A rear-mounted implement hangs on one roll pin in a welded hitch. The pin's sleeve is 50 mm across and is held by two crosswise pieces, 60 mm apart. You design the rear one; 1,000 a year.

Datum: the sleeve's axis. The hitch has two upright cheeks with 194 mm between them, each 97 mm from the axis. Their rear edges are straight from 59 mm below the axis to 59 mm above, and your piece ends flush with them. The sleeve stands out 9 mm further, and the implement rolls 10 mm behind the cheeks' edges.

With the loaded implement bouncing, the sleeve presses down on your piece with 16 kN. It is welded to both cheeks and to the sleeve, and painted with the hitch.

The load acts in the plane between the cheeks, so a plain upright plate carries it as a short, deep beam. It is 194 mm wide to fill the gap and 110 mm high, which stays on the straight part of the cheeks with room for the weld's ends.

The hole is 50.3 mm, so the 50 mm sleeve slides through before welding. It weakens the middle, where the bending is greatest. Taken as simply supported, the plate sees 16 kN × 194 mm / 4 = 776 N m there. At 8 mm thick the section left round the hole has a modulus of 14,600 mm³, so the stress is 53 MPa. S235 has four times that.

Laser cutting makes the outline and the hole in one go, square enough to hold the sleeve in line. The piece needs no bends or threads.

The part in build123d (millimetres):

```python
"""Hitch rear plate."""

from math import acos, sin, tan
from build123d import *

def rect(u0, u1, v0, v1, r=0):
    return [(u0, v0, r), (u1, v0, r), (u1, v1, r), (u0, v1, r)]


X = Vector(1, 0, 0)
ORIGIN = Vector(0, 0, 0)
CUT = Mode.SUBTRACT
TOWER_IN = 97
HITCH_T = 8


def across(x):
    """u is y and v is z; the normal points to the rear."""
    return Plane.YZ.offset(x)


def runs(points, radii, closed):
    """Lines through the points, joined by tangent arcs."""
    edges, ends = [], []
    for k, (point, r) in enumerate(zip(points, radii)):
        if r and (closed or 0 < k < len(points) - 1):
            back, on = (points[k - 1] - point).normalized(), (points[(k + 1) % len(points)] - point).normalized()
            half = acos(back.dot(on)) / 2
            ends.append((point + back * r / tan(half), point + (back + on).normalized() * (r / sin(half) - r), point + on * r / tan(half)))
        else:
            ends.append((point,))
    for k, corner in enumerate(ends):
        if len(corner) == 3:
            edges.append(Edge.make_three_point_arc(*corner))
        if closed or k < len(ends) - 1:
            edges.append(Edge.make_line(corner[-1], ends[(k + 1) % len(ends)][0]))
    return Wire(edges)


def outline(plane, corners):
    points = [plane.from_local_coords((c[0], c[1], 0)) for c in corners]
    return Face(runs(points, [c[2] if len(c) > 2 else 0 for c in corners], True))


def pad(plane, corners, depth, mode=Mode.ADD):
    extrude(outline(plane, corners), amount=depth, dir=plane.z_dir, mode=mode)


def rods(points, way, d, length, mode=Mode.ADD):
    add([Solid.make_cylinder(d / 2, length, Plane(p, z_dir=way)) for p in points], mode=mode)


def drill(points, way, d, depth):
    rods(points, way, d, depth, CUT)


with BuildPart() as part:
    pad(across(0), rect(-TOWER_IN, TOWER_IN, -55, 55), HITCH_T)
    drill([ORIGIN], X, 50.3, HITCH_T)

result = part.part
```
